Please design the chamber-side wall of a 342 x 204 mm RF tuning box. Datum: front left corner, x along the length, y rearward.

- Cover end walls: inner faces at x 2 and 340. The left one is screwed to this part, M3, at y 21, 102, 183, 10 mm below the chamber face.
- Insulator, 52.6 across, passes at (48, 102). The housing behind it has M4 threads at x 12.5 and 83.5, y 84 and 181, and on 48 x 90 round the insulator for the chamber's shield.
- Partition edge, M4 threads: x 201, y 12, 71, 133, 183.
- Feedthrough, M3: x 201 and 217, y 156.
- Bracket hangs from M4 points: x 184, y 75, 98.5, 122.
- M3 nuts below: y 7.5, x 9, 94.5, 180, 265; y 196.5, x 9, 88.5, 168, 265; x 334.5, y 58 and 146. Mounting strips cover those at x up to 180.

Exposed heads must be flush. The insulator takes 100 N. Seams must conduct. 400 a year.

The flush M4 heads set the thickness. A 90 degree head of 8.96 mm is 2.5 mm deep down to its shank, so it would break through 2 mm sheet. I take 3 mm 5052-H32, laser-cut and bent once, with a conductive conversion coat.

The cover's left wall needs threads facing sideways, so I turn down a 17 mm lip at that end, with three holes for M3 clinch nuts. The lip stops 13.5 mm short of each side, and the plate's corners there start at x = 9.5. The two end screws at x = 9 therefore pass through open notches and clamp under the mounting strips.

The insulator gets a 53 mm hole, 0.2 mm clear all round. Screws under the strips and the shield's screws have plain holes; the exposed ones are countersunk. The bracket hangs on flush studs clinched into three 4 mm holes, which keep square edges so that the studs grip. The small holes are drilled in a jig after bending. The two end notches are laser-cut with the blank instead: their centres lie 0.5 mm outside the plate's edge, where a drill would wander.

CAD program (build123d, mm):

```python
"""Base plate, chamber face up at z = 125; z = 0 is the far side of the box."""

from itertools import pairwise
from build123d import *

CLEAR = {3: 3.4, 4: 4.5, 6: 6.6}
SINK = {3: 6.72, 4: 8.96}  # ISO 10642 heads
CLINCH = {3: (4.2, 6.3, 1.5), 4: (5.4, 7.9, 2)}  # shank, body, height
STUD_D = 4
PLAY = 0.2
L, W, H = 342, 204, 125
T, BASE_T = 2, 3
ROOF = H - BASE_T
FLANGE = 13
INSET = 7.5
LIP_H, LIP_Y, LIP_Z = 17, (21, 102, 183), 115
TAB_Y = (58, 146)
EDGE_X = 265
RAIL_X = -3
FRONT_RAIL, REAR_RAIL, RAIL_END = 195, 183, 12
WALL_X = 201
WALL_Y = (12, 71, 133, 183)
DUCT_X, DUCT_Y, DUCT_SCREWS = 209, 156, 16
OUTPUT = (48, W / 2)
SHIELD_HOLES = (48, 90)
BRASS_X, BRASS_Y = 35.5, (-18, 79)
INSULATOR_D = 53
FOOT_X, FOOT_Y = 184, (75, 98.5, 122)
UP = (0, 0, 1)
LEFT = (-1, 0, 0)
RIGHT = (1, 0, 0)
BACK = (0, 1, 0)
UNDER = (Align.CENTER, Align.CENTER, Align.MAX)


def seats(way, points):
    """Places whose z axis points out of the work."""
    return [Plane(p, x_dir=BACK if way[0] else RIGHT, z_dir=way).location for p in points]


def lifted(places, height):
    return [place * Pos(0, 0, height) for place in places]


def corners(a, b=None, at=(0, 0)):
    return [(at[0] + i * a / 2, at[1] + j * (b or a) / 2) for j in (1, -1) for i in (-1, 1)]


def rail_screws(length):
    return [RAIL_X + x for x in (RAIL_END, length / 2, length - RAIL_END)]


AT_OUTPUT = Pos(*OUTPUT, ROOF)
RAIL_SEATS = seats(UP, [(x, INSET, H) for x in rail_screws(FRONT_RAIL)] + [(x, W - INSET, H) for x in rail_screws(REAR_RAIL)])
EDGE_SEATS = seats(UP, [(EDGE_X, y, H) for y in (INSET, W - INSET)])
TAB_SEATS = seats(UP, [(L - INSET, y, H) for y in TAB_Y])
DUCT_SEATS = seats(UP, [(DUCT_X + i * DUCT_SCREWS / 2, DUCT_Y, H) for i in (-1, 1)])
WALL_SEATS = seats(UP, [(WALL_X, y, H) for y in WALL_Y])
LIP_SEATS = seats(LEFT, [(0, y, LIP_Z) for y in LIP_Y])
BRASS_HOLES = [(x, y) for y in BRASS_Y for x in (-BRASS_X, BRASS_X)]
BRASS_SEATS = [AT_OUTPUT * Pos(*p, BASE_T) for p in BRASS_HOLES]
SHIELD_SEATS = [AT_OUTPUT * Pos(*p, BASE_T) for p in corners(*SHIELD_HOLES)]
STUD_SEATS = seats(UP, [(FOOT_X, y, H) for y in FOOT_Y])


def holes(places, d, depth):
    with Locations(*places):
        Cylinder(d / 2, depth, align=UNDER, mode=Mode.SUBTRACT)


def countersunk(places, d, head, depth):
    holes(places, d, depth)
    with Locations(*places):
        Cone(0, head / 2, head / 2, align=UNDER, mode=Mode.SUBTRACT)


def folded(plane, middle_line, t, width):
    """A strip of sheet with square bends."""
    points = [Vector(p) for p in middle_line]
    sides = [(b - a).normalized().cross(Vector(UP)) for a, b in pairwise(points)]
    shifts = [sides[0], *(a + b for a, b in pairwise(sides)), sides[-1]]
    with BuildSketch(plane) as section:
        right, left = ([p + shift * skin for p, shift in zip(points, shifts)] for skin in (t / 2, -t / 2))
        Polygon(*right, *left[::-1], align=None)
        for k, (a, b) in enumerate(pairwise(sides), 1):
            for corner, outside in ((right[k], a.cross(b).Z), (left[k], b.cross(a).Z)):
                fillet(section.vertices().sort_by_distance(corner)[0], 2 * t if outside > 0 else t)
    extrude(section.sketch, amount=width, dir=plane.z_dir)


lip_y, bend_x = FLANGE + 0.5, T + 2.5 * BASE_T
with BuildPart() as p:
    with Locations((bend_x, 0, ROOF)):
        Box(L - T - PLAY - bend_x, W, BASE_T, align=Align.MIN)
    x, z = T + BASE_T / 2, H - BASE_T / 2
    folded(Plane.XZ.offset(lip_y - W), [(x, H - LIP_H), (x, z), (bend_x, z)], BASE_T, W - 2 * lip_y)
    countersunk(EDGE_SEATS + TAB_SEATS + DUCT_SEATS, CLEAR[3], SINK[3], BASE_T)
    countersunk(WALL_SEATS + BRASS_SEATS, CLEAR[4], SINK[4], BASE_T)
    holes([Pos(*OUTPUT, H)], INSULATOR_D, BASE_T)
    holes(RAIL_SEATS, CLEAR[3], BASE_T)
    holes(SHIELD_SEATS, CLEAR[4], BASE_T)  # the chamber's RF shield is screwed through these into the sensor housing
    holes(STUD_SEATS, STUD_D, BASE_T)
    holes(lifted(LIP_SEATS, -T), CLINCH[3][0], BASE_T)

result = p.part
```
